- Closes the front of a drone's aileron and joins its upper and lower skins into a box that resists twisting.
- The aileron is 896 mm long and tapers. Distances run aft from the hinge line.
- A fabric hinge strip is bonded under the upper skin as far as 8.5 mm. The lower skin starts at 9 mm, flush with this part's front.
- Ribs and the control horn begin at 11.1 mm.
- At 11 mm the skins' inner faces are 13.6 mm apart at the inboard end and 8.8 at the outboard end, and they close toward the rear.
- Load: the servo turns the horn at mid-length with up to 1.4 N m; in flight about 0.3 N m is needed.
- Left and right ailerons are mirror images. 80 pieces a year.

Between the hinge strip and the ribs there is room for a web about 2 mm thick, so I take 2 mm plywood. It is stiff in its own plane, light, and bonds to both skins along its edges.

The outline is a long taper: 896 mm, from 13.3 mm high inboard to 8.5 outboard, with 0.15 mm of glue at each skin. The skins close toward the rear, and a laser cuts square edges. The height is therefore taken at the rear face; taken at the front, the rear corners would hold the skins apart.

The horn's torque enters at mid-length, so each half of the box passes about 0.7 N m at the servo's peak. The closed section carries that, and the web needs no openings.

A flat web has no hand. Turned end for end, the same piece fits the other aileron.

The model, in FreeCAD:

```python
"""Aileron web.

x runs forward. The solid is centred on x = 0, which lies 10 mm aft of the hinge line; FLAP_WEB_X and flap_z count x from the hinge line itself.
y runs from mid-length, with the left aileron's inboard end at -y; z is the height from the hinge line.
"""

import math
import FreeCAD as App
import Part
from FreeCAD import Vector

BOND = 0.15  # glue line
WEB = 2
HALF_SPAN = 1850
KINK_Y = 720
ROOT_CHORD, TIP_CHORD, TIP_SETBACK = 350, 250, 132
ROOT_THICK, ROOT_CAMBER, TIP_THICK, TIP_CAMBER = 35, 10.5, 21.5, 6.5
WING_SKIN, LAND = 0.8, 4  # the skins are bonded on a land at the trailing edge
AILERON_Y, AILERON_HALF, AILERON_HINGE = 1285, 448, 0.78
STRIP = 0.5
FLAP_WEB_X = -9
UPPER, LOWER = 1, -1


class Foil:
    def __init__(self, nose, chord, camber, thick, skin):
        self.nose = nose
        self.chord = chord
        self.camber = camber
        self.thick = thick
        self.skin = skin


def wing_foil(y):
    t = max(y - KINK_Y, 0) / (HALF_SPAN - KINK_Y)
    return Foil(-t * TIP_SETBACK, *(a + t * (b - a) for a, b in ((ROOT_CHORD, TIP_CHORD), (ROOT_CAMBER, TIP_CAMBER), (ROOT_THICK, TIP_THICK))), WING_SKIN)


def chord_x(foil, share):
    return foil.nose - foil.skin - share * (foil.chord - foil.skin - LAND)


def mould_z(foil, x, face):
    """The inside of a skin: a NACA four-digit section."""
    u = min(max((chord_x(foil, 0) - x) / (chord_x(foil, 0) - chord_x(foil, 1)), 0), 1)
    half = 5 * foil.thick * (0.2969 * math.sqrt(u) - 0.126 * u - 0.3516 * u**2 + 0.2843 * u**3 - 0.1036 * u**4)
    return foil.camber * (1 - ((u - 0.4) / (0.4 if u < 0.4 else 0.6)) ** 2) + face * half


class Flap:
    def __init__(self, hinge, foil):
        self.hinge = hinge
        self.foil = foil


def flap_on(foil_at, share, y):
    spots = [(foil_at(s), s) for s in (y, y + 1)]
    a, b = (Vector(x := chord_x(foil, share), s, mould_z(foil, x, UPPER) - BOND - STRIP / 2) for foil, s in spots)
    forward = (b - a).cross(Vector(0, 0, 1))
    return Flap(App.Placement(a, App.Rotation(forward, b - a, forward.cross(b - a), "XZY")), foil_at)


AILERON = flap_on(wing_foil, AILERON_HINGE, AILERON_Y)


def flap_z(flap, x, y, face):
    """Where a rib or web ends under a skin, measured from the hinge."""
    spot = flap.hinge.multVec(Vector(x, y, 0))
    return mould_z(flap.foil(spot.y), spot.x, face) - spot.z - face * BOND


flap = AILERON
x = FLAP_WEB_X - WEB
half = AILERON_HALF

ends = [(-half, UPPER), (half, UPPER), (half, LOWER), (-half, LOWER)]
points = [Vector(-WEB / 2, y, flap_z(flap, x, y, face)) for y, face in ends]
profile = Part.Face(Part.makePolygon(points + points[:1]))

result = profile.extrude(Vector(WEB, 0, 0))
Part.show(result)
```
